- Users of a laboratory vacuum pump take this plug out to fill in oil, and put it back by hand with a common screwdriver.
- It closes an M10 × 1 threaded hole through a 6 mm steel plate on top of the oil case.
- It seals on a fibre washer, 10.2 mm bore, 16 mm outside, 0.9 mm thick when tightened.
- Room: the nearest screw heads are 12 mm from the hole's axis.
- Inside are oil mist and water vapour at up to 0.1 bar over the room, with the case at an estimated 65 °C.
- One per pump, 1,000 pumps a year.

The gas pushes with only 0.01 N/mm² × 79 mm² = 0.8 N, so the plug is sized for its seal and for handling.

It is turned from brass and nickel plated. Brass cuts fast, and it runs in a steel thread many times without seizing.

The head is 15 mm in diameter and 6 mm high. It bears on the washer from its 10.2 mm bore almost to its rim, and stays well inside the 12 mm radius left by the screw heads. A slot 2 mm wide and 2 mm deep runs right across it for the screwdriver and leaves 4 mm of solid head.

The threaded stub is 7 mm long. Less the 0.9 mm washer, it reaches just through the 6 mm plate; more length would find no thread. A 2 mm relief of 8.6 mm diameter under the head lets the head pull down on the washer before the thread runs out. That leaves 4.3 mm of full thread. Its load comes from the screwdriver, not from the gas: tightening with an assumed 2 N·m pulls with about 2 / (0.2 × 0.010) = 1,000 N. Counting half the thread's cylinder as metal, π × 8.9 × 4.3 / 2 = 60 mm², the shear is 17 N/mm², and brass bears about 200.

The part in build123d (millimetres):

```python
"""Filler plug."""

from build123d import *

DOWN = (Align.CENTER, Align.CENTER, Align.MAX)
CUT = Mode.SUBTRACT
PORT_D, PORT_L, FILLER_L = 10, 12, 7  # M10 x 1 thread; this plug's stub is FILLER_L long, and PORT_L is only port_stub's default
FILLER_D, FILLER_H, FILLER_SLOT = 15, 6, 2


def turned(profile):
    """A body of revolution from (radius, z) corners."""
    with BuildPart() as body:
        with BuildSketch(Plane.XZ):
            Polygon(*profile, align=None)
        revolve()
    return body.part


def port_stub(length=PORT_L, d=PORT_D):
    """Profile of a threaded stub under z = 0, with its chamfer and relief."""
    r = d / 2
    return [(r - 0.7, -length), (r, 0.7 - length), (r, -2), (r - 0.7, -2), (r - 0.7, 0)]


FILLER = [(FILLER_D / 2, 0), (FILLER_D / 2, FILLER_H - 0.4), (FILLER_D / 2 - 0.4, FILLER_H)]

with BuildPart() as plug:
    add(turned([(0, -FILLER_L), *port_stub(FILLER_L), *FILLER, (0, FILLER_H)]))
    with Locations((0, 0, FILLER_H)):
        Box(FILLER_D, FILLER_SLOT, FILLER_SLOT, align=DOWN, mode=CUT)

result = plug.part
```
